- Function: outer race of a robot joint's crossed roller bearing, and the flange for the moving link.
- Datum: the rear face, z = 0, which stands on a thin gear's rim. The rim has a 32.595 mm spigot, 0.8 mm high, with a 0.2 mm fillet at its root. Eight M1.6 screws reach 2.6 mm up from it on a 35.6 mm circle, at 11.25° + 45° steps.
- Link: pilot 40 h7. On a 36 mm circle, eight M2 screws come from below at 0° + 45° steps, and eight M2 cap screws from above at 22.5° + 45° steps, heads sunk.
- Rollers: 62 of 1.5 × 1.45 mm, pitch circle 30.2 mm at z = 3.3, alternately at 45°. The inner race is 30.0 mm across.
- Seal case: 31.15 mm outside, 1.7 mm high, lower face at z = 5.2, for a 31.1 mm seat.
- The fixed link's face is at z = 9.55.
- Loads: 6.1 N m of torque, 3 N m of tilt.
- 5,000 a year.

One ring does both jobs, because a separate bearing race would not fit inside the 36 mm screw circle. It is 100Cr6, turned from tube, milled and tapped soft, hardened to 60 HRC, ground and blackened.

The vee is in one piece, so its track has no seam. A 0.4 mm relief at the bottom lets the grinding wheel run out. At the 2.2 mm holes for the cap screws 0.74 mm of metal is left behind it.

At 7.5 mm high the ring stays 2.05 mm below the fixed link. Open pockets, 4.2 mm wide and 3.0 mm deep, sink the cap screws' heads and leave 4.5 mm under them. The price is a 0.35 mm wall between each pocket and the seal's seat, 0.1 mm at its bevelled top edge.

The rear seat is 1.0 mm deep, more than the spigot's height, and its 0.3 mm lead-in clears the fillet, so the flat faces meet.

CAD program (CadQuery, mm):

```python
"""Outer ring. Outer race of the output bearing, and the flange that the robot's link is bolted to."""

import math
import cadquery as cq

UNIT_D = 40.0  # pilot 40 h7 of the outer ring and the rim
EDGE = 0.25  # chamfer on outside edges
LEAD = 0.3  # lead-in of bores and seats
BREAK = 0.15  # chamfer on hole mouths and small edges
NICK = 0.1  # chamfer on thin edges and round pockets
DRILL_POINT = 140
M1_6 = 1.6
M1_6_CORE = 1.25
M1_6_MOUTH = 2.0
M2 = 2.0
M2_CLEAR = 2.2
M2_MOUTH = 2.5
TAP_DEPTH = 3.3  # blind M1.6: 3 of full thread and the tap's lead
CORE_DEPTH = 4.0
RIM_H = 1.5
RIM_SPIGOT_D = 32.6
RIM_SPIGOT_H = 0.8
RIM_SCREWS, RIM_SCREW_PCD = 8, 35.6
RING_TOP = 9.0
RING_H = RING_TOP - RIM_H
RING_PCD, RING_HOLES = 36.0, 8  # eight M2, and eight 2.2 in pockets between them
POCKET_ANGLE = 180 / RING_HOLES
POCKET_W, POCKET_FLOOR = 4.2, 4.5
RIM_SCREW_ANGLE = POCKET_ANGLE / 2
RING_SEAT_DEPTH = RIM_SPIGOT_H + 0.2  # takes the rim's spigot
SEAL_SEAT_D = 31.1
SEAL_Z = 6.7  # shoulder under the seal
ROLLER_D = 1.5
RACE_D = 30.2
RACE_Z = 4.8
RACE_GAP = 0.2  # between the lands of the two rings
RELIEF_W = 0.4  # grinding relief at the bottom of the outer ring's vee
VEE = ROLLER_D / math.sqrt(2)  # from the pitch circle to the bottom of a vee
FLANK = VEE - RACE_GAP / 2  # from the bottom of a vee to its land
RING_BORE = RACE_D + RACE_GAP


def vee_groove(z):
    """The outer raceway's section, going up."""
    land, floor = RING_BORE / 2, RACE_D / 2 + VEE
    neck = floor - RELIEF_W / 2
    return [(land, z - FLANK), (neck, z - RELIEF_W / 2), (floor, z - RELIEF_W / 2), (floor, z + RELIEF_W / 2), (neck, z + RELIEF_W / 2), (land, z + FLANK)]


def point_of(d):
    """Length of a drill's point."""
    return d / 2 / math.tan(math.radians(DRILL_POINT / 2))


def blind_thread():
    """What drill, countersink and M1.6 tap take out, from z = 0 down."""
    core, tap, mouth = M1_6_CORE / 2, M1_6 / 2, M1_6_MOUTH / 2
    return (
        cq.Workplane("XZ")
        .polyline([(0, -CORE_DEPTH - point_of(M1_6_CORE)), (core, -CORE_DEPTH), (core, -TAP_DEPTH), (tap, -TAP_DEPTH),
                   (tap, tap - mouth), (mouth, 0), (0, 0)])
        .close()
        .revolve(360, (0, 0, 0), (0, 1, 0))
    )


def open_pocket(width, depth):
    """What an end mill takes out from z = 0 down: round about the origin, open toward +x, its top edge broken."""
    return (
        cq.Workplane("XY", origin=(width / 2, 0, -depth))
        .slot2D(2 * width, width)
        .extrude(depth - NICK)
        .faces(">Z")
        .workplane()
        .slot2D(2 * width, width)
        .extrude(2 * NICK, taper=-45)
    )


r, seat, bore, seal = UNIT_D / 2, RIM_SPIGOT_D / 2, RING_BORE / 2, SEAL_SEAT_D / 2
thread = blind_thread().rotate((0, 0, 0), (1, 0, 0), 180).val()
pocket = open_pocket(POCKET_W, RING_H - POCKET_FLOOR).val()
floor_plane = cq.Workplane("XY", origin=(0, 0, POCKET_FLOOR))
top_plane = cq.Workplane("XY", origin=(0, 0, RING_H))

ring = (
    cq.Workplane("XZ")
    .polyline([(seat + LEAD, 0), (r - BREAK, 0), (r, BREAK), (r, RING_H - EDGE), (r - EDGE, RING_H),
               (seal + BREAK, RING_H), (seal, RING_H - LEAD), (seal, SEAL_Z - RIM_H), (bore, SEAL_Z - RIM_H),
               *vee_groove(RACE_Z - RIM_H)[::-1],
               (bore, RING_SEAT_DEPTH + LEAD), (bore + LEAD, RING_SEAT_DEPTH), (seat, RING_SEAT_DEPTH), (seat, LEAD)])
    .close()
    .revolve(360, (0, 0, 0), (0, 1, 0))
)
# Open pockets for the heads of M2 cap screws
ring = (
    ring.copyWorkplane(top_plane)
    .polarArray(RING_PCD / 2, POCKET_ANGLE, 360, RING_HOLES)
    .cutEach(lambda loc: pocket.moved(loc), useLocalCoords=True)
)
ring = (
    ring.copyWorkplane(floor_plane)
    .polarArray(RING_PCD / 2, POCKET_ANGLE, 360, RING_HOLES)
    .cskHole(M2_CLEAR, M2_CLEAR + 2 * BREAK, 90)
)
ring = (
    ring.copyWorkplane(top_plane)
    .polarArray(RING_PCD / 2, 0, 360, RING_HOLES)
    .cskHole(M2, M2_MOUTH, 90)
)
# Threads of the rim screws
ring = (
    ring.copyWorkplane(cq.Workplane("XY"))
    .polarArray(RIM_SCREW_PCD / 2, RIM_SCREW_ANGLE, 360, RIM_SCREWS)
    .cutEach(lambda loc: thread.moved(loc), useLocalCoords=True)
)

result = ring
```
